Each of a robot's four driven wheels hangs under a steering actuator, and this part joins the two. 600 a year, indoors. Heights are from the floor, x from the steering axis.

The actuator's output faces down at height 134: 44 mm in diameter, a 22 mm spigot 1.5 long, four M5 threads on a 34 mm circle at 45°. The wheel is 120 in diameter and 52 wide, centred under the axis. Its axle points to −x, with its shoulder at x = −29; from there it is M12 with two upright flats 10 apart, and has a nut.

The motor's 5 mm cable leaves the axle's end. It must rise to the middle of the actuator, without touching the tyre, and be held by a clamp with an M4 screw at height 102, 14 mm off the middle.

Design for 650 N upward with 200 N sideways at the floor, and 14 N m on the axle.

The leg is an L over the wheel, so it is sawn from a 6063-T6 extruded angle, milled and anodised. Both limbs are 10 mm thick and 48 mm wide.

The underside is at 124, 4 mm above the tyre. The top has a seat for the spigot, and four M5 screws enter from below with their heads sunk 5.5 mm, clear of the tyre.

The axle's flats sit in a slot of 10.1 × 12.2 mm. With 10 kN in the nut, friction alone holds 2 × 10 × 0.15 × 7.5 = 22 N m, more than the 14 N m.

The cable climbs the outside of the upright and turns into a groove 6 wide and 8 deep in the top. That leaves a 2 mm floor between cable and tyre.

The corner is worst: 650 × 34 + 200 × 124 = 47 N m. With the groove taken off, 42 × 10 mm has 700 mm³, so the stress is 67 MPa, under half of the 170 MPa at which the alloy yields in temper T6.

CAD program (build123d, mm):

```python
"""Wheel leg."""

import math
from functools import cache
from typing import NamedTuple
from build123d import *

PITCH = {2: 0.4, 2.5: 0.45, 3: 0.5, 4: 0.7, 5: 0.8, 6: 1, 8: 1.25, 12: 1.75}
CLEARANCE = {2: 2.2, 2.5: 2.7, 3: 3.4, 4: 4.5, 5: 5.5, 6: 6.6, 8: 9}
COUNTERBORE = {2: 4.2, 2.5: 4.8, 3: 6, 4: 8, 5: 9.5, 6: 11, 8: 14}
CLAMP_SCREW = 14
WHEEL_D = 120
LEG_IN = -39
LEG_T = 10
LEG_W = 48
LEG_BOTTOM = 44
LEG_TOP = 134
STEER_SPIGOT = 22
LEG_SCREWS = (4, 34, 45, 5)
SPIGOT_L = 1.5
LEG_GROOVE = (6, 8)
LEG_CLAMP_Z = 102
X = Vector(1, 0, 0)
Y = Vector(0, 1, 0)
Z = Vector(0, 0, 1)
ADD = Mode.ADD
CUT = Mode.SUBTRACT
FAR = 400


def sin(angle):
    return math.sin(math.radians(angle))


def cos(angle):
    return math.cos(math.radians(angle))


def tan(angle):
    return math.tan(math.radians(angle))


def frame(origin, z=Z, x=None):
    return Location(Plane(origin, x_dir=x, z_dir=z))


def on_circle(count, d, first=0):
    return [(d / 2 * cos(first + 360 * k / count), d / 2 * sin(first + 360 * k / count)) for k in range(count)]


def outline(corners):
    """A sketch through corners (u, v) or (u, v, radius)."""
    points, runs = [Vector(*c[:2]) for c in corners], []
    for k, (p, c) in enumerate(zip(points, corners)):
        back, on = (points[k - 1] - p).normalized(), (points[(k + 1) % len(points)] - p).normalized()
        radius, half = c[2] if len(c) > 2 else 0, back.get_angle(on) / 2
        runs.append([p + back * (radius / tan(half)), p + (back + on).normalized() * (radius / sin(half) - radius), p + on * (radius / tan(half))] if radius else [p])
    edges = []
    for run, after in zip(runs, runs[1:] + runs[:1]):
        edges += [Edge.make_three_point_arc(*run)] if len(run) == 3 else []
        edges += [Edge.make_line(run[-1], after[0])] if (after[0] - run[-1]).length > 1e-6 else []
    return Face(Wire(edges))


def rectangle(u0, u1, v0, v1, radius=0):
    return outline([(u0, v0, radius), (u1, v0, radius), (u1, v1, radius), (u0, v1, radius)])


def disc(d, at=(0, 0)):
    return Face(Wire.make_circle(d / 2, Plane((*at, 0))))


def plane_at(axis, level):
    """Sketch planes: across x they show (y, z), across y (x, z), across z (x, y)."""
    return {"x": Plane.YZ.offset(level), "y": Plane.XZ.offset(-level), "z": Plane.XY.offset(level)}[axis]


def pad(sketch, axis, start, end, mode=ADD):
    """Extrudes a sketch, or several, along an axis."""
    faces = [plane_at(axis, start) * f for f in (sketch if isinstance(sketch, list) else [sketch])]
    extrude(faces, abs(end - start), dir={"x": X, "y": Y, "z": Z}[axis] * math.copysign(1, end - start), mode=mode)


class Bore(NamedTuple):
    """A drilled hole, from the face at which the drill enters."""
    at: Vector
    along: Vector
    d: float
    depth: float
    through: bool = False
    tap: float = 0
    sink: float = 0
    head: float = 0
    head_depth: float = 0
    ream: bool = False


def spot(axis, level, p):
    return Vector({"x": (level, p[0], p[1]), "y": (p[0], level, p[1]), "z": (p[0], p[1], level)}[axis])


def into(face, level, points):
    """Places (point, way in) on a flat face: "+z" is one that looks up."""
    way = {"x": X, "y": Y, "z": Z}[face[1]] * (-1 if face[0] == "+" else 1)
    return [(spot(face[1], level, p), way) for p in points]


def tapped(places, m, depth, through=False):
    return [Bore(p, way, round(m - PITCH[m], 1 if m > 3 else 2), depth, through, tap=m) for p, way in places]


def clear(places, m, depth, head_depth=0):
    return [Bore(p, way, CLEARANCE[m], depth, True, head=COUNTERBORE[m] if head_depth else 0, head_depth=head_depth) for p, way in places]


def drill(*lists):
    """Cuts holes. Threads stand at their major diameter; a blind one ends in its tap drill."""
    builder, cutters = BuildPart._get_context(), []
    builder.undrilled = getattr(builder, "undrilled", builder.part)
    builder.bores = getattr(builder, "bores", []) + [b for bores in lists for b in bores]
    for b in (b for bores in lists for b in bores):
        r = (b.tap or b.d) / 2
        mouth = [(b.sink / 2 + 0.5, -0.5), (r, b.sink / 2 - r)] if b.sink else [(b.head / 2, -1), (b.head / 2, b.head_depth), (r, b.head_depth)] if b.head else [(r, -0.5)]
        end = b.depth + (3 * PITCH[b.tap] if b.tap and not b.through else 0)
        foot = [(r, end), (0, end)] if b.through else [*([(r, b.depth), (b.d / 2, b.depth)] if b.tap else []), (b.d / 2, end), (0, end + b.d / 2 * tan(31))]
        cutters.append(frame(b.at, b.along) * Solid.revolve(Plane.XZ * outline([(0, mouth[0][1]), *mouth, *foot]), 360, Axis.Z))
    add(cutters, mode=CUT)


def done(builder):
    """The piece, with what the shop's programs take from it: its holes, its shape without them, its turned profile."""
    part = builder.part
    part.bores, part.undrilled, part.profile = getattr(builder, "bores", []), getattr(builder, "undrilled", part), getattr(builder, "profile", None)
    return part


def bolts(pattern, face, level):
    return into(face, level, on_circle(*pattern[:3]))


def placed(place, places):
    return [(point(place, p), way(place, v)) for p, v in places]


def leg_section():
    inner, under = LEG_IN + LEG_T, LEG_TOP - LEG_T
    return [(LEG_IN, LEG_BOTTOM), (inner, LEG_BOTTOM), (inner, under, 3), (LEG_W / 2, under), (LEG_W / 2, LEG_TOP), (LEG_IN, LEG_TOP, 3)]


LEG_HEADS, LEG_GROOVE_END, LEG_CLAMP_AT = 5.5, LEG_TOP - 14, frame((LEG_IN, 0, LEG_CLAMP_Z), -X, Y)


def leg_clamp_screw(level):
    return placed(LEG_CLAMP_AT, into("+z", level, [(CLAMP_SCREW, 0)]))


@cache
def make_wheel_leg():
    """The motor's cable lies in a groove on top, whose floor parts it from the tyre."""
    with BuildPart() as p:
        half, depth = LEG_GROOVE[0] / 2, LEG_GROOVE[1]
        pad(outline(leg_section()), "y", -LEG_W / 2, LEG_W / 2)
        pad(rectangle(-5.05, 5.05, WHEEL_D / 2 - 6.1, WHEEL_D / 2 + 6.1, 2.6), "x", LEG_IN, LEG_IN + LEG_T, CUT)  # for the axle's flats
        pad(disc(STEER_SPIGOT), "z", LEG_TOP - SPIGOT_L - 0.5, LEG_TOP, CUT)
        pad(rectangle(-FAR, half, -half, half, half - 0.01), "z", LEG_TOP - depth, LEG_TOP, CUT)
        pad(rectangle(-FAR, LEG_IN + LEG_T - 2, -half, half, half - 0.01), "z", LEG_GROOVE_END, LEG_TOP, CUT)
        drill(clear(bolts(LEG_SCREWS, "-z", LEG_TOP - LEG_T), 5, LEG_T, LEG_HEADS), tapped(leg_clamp_screw(0), 4, LEG_T, through=True))
    return done(p)


def point(place, p):
    return (place * Pos(Vector(p))).position


def way(place, v):
    return point(place, v) - place.position


result = make_wheel_leg()
```
